Two drive wheels of a toy robot sit in a drum that swivels, and this part closes the drum from below and keeps the axle in. Heights are from the floor, on the drum's axis. The drum is 45 mm across with a 1.5 mm wall that ends at 4.5 mm. The 2 mm axle lies at 11 mm in slots that open downward, in ribs 1.3 mm thick, 9.4 mm to each side, which end at 9.9 mm. The wheels are 5 mm wide, 13 mm to each side, with 22 mm tyres. A face gear on the axle, between the ribs, comes down to 5.05 mm. Fore and aft, 14 mm from the axis, stand posts that end at 8.4 mm, with 4 mm spigots 1.2 mm long and 1.8 mm pilot holes. At least 2.5 mm must stay free over the floor. The cover carries axle and wheels when the toy is lifted. 100,000 a year.

The load is light, so what matters is thickness: the space between the floor and the face gear is short. A moulded ABS disc, 1.5 mm thick, lies from 3.0 to 4.5 mm. It keeps 3 mm over the floor and about 0.5 mm under the gear.

Two ribs rise to 9.9 mm and close the axle's slots 0.1 mm below the axle, so that it turns freely but can't drop out. A low ring inside the drum's wall centres the cover with 0.1 mm to spare.

Each wheel has a window 5.8 mm wide and 19.4 mm long. The tyre's chord there is 17.7 mm at most, which leaves 0.8 mm at each end.

Two tubes meet the drum's posts and take their spigots. Thread-forming screws of 2.3 x 8 mm go in from below, and their heads end 0.5 mm inside the underside, so that they can't scratch the floor. Everything draws straight up or down, so the mould needs no slides.

The part in CadQuery (millimetres):

```python
"""Turret cover."""

import math
import cadquery as cq

WALL = 1.8  # shells and chassis
THIN = 1.5  # gearbox, turret and battery bay
RIB_DRAFT = 0.65  # of ribs, bosses and cores, degrees
PLAY = 0.1  # a side, wherever mouldings slide or turn
CLEAR = 2.5
WELL = 4.6
WELL_DRAFT = 0.55
TUBE = 7.4
SPIGOT, SPIGOT_H = 4.0, 1.2  # on a post, in a socket of its tube
SEAT = SPIGOT_H + WALL  # from the joint of tube and post to the screw's head
AXLE_Z = 11
TRACK = 26
SHAFT = 2.0
RUN = SHAFT + 2 * PLAY
DRUM_D = 45
DRUM_Z = 4.5
DRUM_RIB_X = 9.4
DRUM_POST_Y = 14
DRUM_POST_Z = 8.4
WHEEL_W = 5
DRUM_RIB = 1.3


def tan(degrees):
    return math.tan(math.radians(degrees))


def turned(profile, origin=(0, 0, 0)):
    """A profile (radius, height), run in to the axis at both ends and revolved about the vertical."""
    points = [(0, profile[0][1]), *profile, (0, profile[-1][1])]
    return cq.Workplane("XZ", origin=origin).polyline(points).close().revolve(360, (0, 0, 0), (0, 1, 0))


def socket(origin, well):
    """For a post's spigot, with the screw's hole and its well behind it."""
    r = SPIGOT / 2 + PLAY
    return turned([(r + 0.3, 0), (r, -0.3), (r, -SPIGOT_H), (CLEAR / 2, -SPIGOT_H), (CLEAR / 2, -SEAT),
                   (WELL / 2, -SEAT), (WELL / 2 + well * tan(WELL_DRAFT), -SEAT - well)], origin)


SADDLE_Z = AXLE_Z - RUN / 2

r, bottom = DRUM_D / 2, DRUM_Z - THIN
cover = turned([(r - 0.6, bottom), (r, bottom + 0.6), (r, DRUM_Z), (r - THIN - PLAY, DRUM_Z), (r - THIN - PLAY, DRUM_Z + 0.7), (r - THIN - 0.4, DRUM_Z + 1),
                (r - THIN - 1.1, DRUM_Z + 1), (r - THIN - 1.2, DRUM_Z)])

# closes the axle's slot
root = bottom + 0.5
length = SADDLE_Z - root
grow = length * tan(RIB_DRAFT)
ribs = (
    cq.Workplane("XY", origin=(0, 0, root))
    .pushPoints([(-DRUM_RIB_X, 0), (DRUM_RIB_X, 0)])
    .rect(DRUM_RIB + 2 * grow, 8 + 2 * grow)
    .extrude(length, taper=RIB_DRAFT)
)

# posts
length = DRUM_POST_Z - root
posts = (
    cq.Workplane("XY", origin=(0, 0, root))
    .pushPoints([(0, -DRUM_POST_Y), (0, DRUM_POST_Y)])
    .circle((TUBE + 0.4) / 2 + length * tan(RIB_DRAFT))
    .extrude(length, taper=RIB_DRAFT)
)
cover = cover.union(ribs).union(posts)
for way in (-1, 1):
    cover = cover.cut(socket((0, way * DRUM_POST_Y, DRUM_POST_Z), 4))

# openings for the wheels
length, corner = THIN + 1, 0.8
wheel_x = TRACK / 2 + 0.1
openings = (
    cq.Workplane("XY", origin=(0, 0, DRUM_Z + 0.2 - length))
    .pushPoints([(-wheel_x, 0), (wheel_x, 0)])
    .rect(WHEEL_W + 0.8 - 2 * corner, 19.4 - 2 * corner)
    .offset2D(corner + length * tan(RIB_DRAFT))
    .extrude(length, taper=RIB_DRAFT)
)

result = cover.cut(openings)
```
